This is the first gear after a tiny brushed motor in a toy. Take the motor's front face as zero.

- The shaft is 0.8 mm in diameter and ends at 2.5 mm. From 1.3 to 2.3 mm it has a straight knurl 0.9 mm across.
- The mating gear is acetal, with 36 teeth, module 0.25, 20° pressure angle and a profile shift of −0.4. Its teeth lie between 1.3 and 2.5 mm, on an axis 5.605 mm away.
- The ratio is 4:1.
- The part is pushed on from the front and must end at the right depth without a gauge.
- The motor then goes into its housing with the part on it, so the part must pass the 3.17 mm hole that takes the motor's front boss.
- Stall torque is 0.21 mN·m, and free speed 25,000 rpm.
- It should run quietly, lightly greased, at 5 to 35 °C.
- Two go into each toy, so 400,000 are needed a year.

A 4:1 ratio against 36 teeth means nine teeth, on a pitch diameter of only 2.25 mm. The difficulty is the material left between tooth roots and shaft. I shift the profile outward by 0.4 module, which matches the mate. The root diameter becomes 1.78 mm, and 0.48 mm of wall remains round the 0.82 mm bore. Without the shift it would be 0.38 mm. The shift also reduces the undercut. The tips come to 2.9 mm across, which passes the 3.17 mm hole.

Moulded nylon runs well against acetal and yields enough to take the 0.9 mm knurl. The tooth force at stall is 0.21 / 1.125 = 0.19 N, spread over 1.2 mm of face.

The bore is blind and 1.2 mm deep, so the shaft's end meets its floor and sets the depth. The 0.6 mm of closed end beyond it also gives the mould a central place for the gate, away from the teeth. A lead-in at the mouth starts the shaft straight.

The model, in build123d:

```python
"""Pinion. Its origin lies on the closed end, 3.1 mm in front of the motor's face, and Z points back to the motor.
The shaft is pressed to the floor of the bore."""

import math
from build123d import *

LEAD_IN = 0.3
PINION_TEETH = 9
FAST_MODULE, SLOW_MODULE = 0.25, 0.3
PRESSURE_ANGLE, SHIFT, DEDENDUM = 20, 0.4, 1.35
BACKLASH = {FAST_MODULE: 0.06, SLOW_MODULE: 0.09}  # taken off the wheels' teeth alone, so it leaves this pinion as it is
FACE, PINION_CAP = 1.2, 0.6
SLIP = 0.02


def polar(radius, degrees):
    return Vector(radius, 0).rotate(Axis.Z, degrees)


SHAFT_D = 0.8


def led_hole(d, depth, lead_in=LEAD_IN):
    """A bore down from the origin, with a lead-in at its mouth."""
    with BuildPart() as bore:
        with BuildSketch(Plane.XZ):
            Polygon((0, 0), (0, -depth), (d / 2, -depth), (d / 2, -lead_in), (d / 2 + lead_in / 2, 0), align=None)
        revolve(axis=Axis.Z)
    return bore.part


def spur_outline(module, teeth):
    """Involute teeth, one of them on +X. Pinions are shifted out, wheels in and thinned by the backlash."""
    small = teeth == PINION_TEETH
    shift, angle = SHIFT if small else -SHIFT, math.radians(PRESSURE_ANGLE)
    pitch = module * teeth / 2
    base, root = pitch * math.cos(angle), pitch + module * (shift - DEDENDUM)
    tip = pitch + module * (shift + (0.9 if small else 1))
    thick = module * (math.pi / 2 + 2 * shift * math.tan(angle)) - (0 if small else BACKLASH[module])

    def half_angle(r):
        roll = math.acos(base / max(r, base))
        return math.degrees(thick / (2 * pitch) + math.tan(angle) - angle - math.tan(roll) + roll)

    flank = [max(base, root), (max(base, root) + tip) / 2, tip]
    with BuildSketch() as outline:
        with BuildLine():
            for k in range(teeth):
                turn, step = k * 360 / teeth, 360 / teeth
                for way in (-1, 1):
                    ThreePointArc(*(polar(r, turn + way * half_angle(r)) for r in flank))
                Line(polar(tip, turn - half_angle(tip)), polar(tip, turn + half_angle(tip)))
                foot = [polar(flank[0], turn + half_angle(root)), polar(flank[0], turn + step - half_angle(root))]
                ThreePointArc(foot[0], polar(min(root, flank[0] - module / 10), turn + step / 2), foot[1])
        make_face()
    return outline.sketch


with BuildPart() as pinion:
    extrude(spur_outline(FAST_MODULE, PINION_TEETH), PINION_CAP + FACE)
    add(Pos(0, 0, PINION_CAP + FACE) * led_hole(SHAFT_D + SLIP, FACE), mode=Mode.SUBTRACT)

result = pinion.part
```
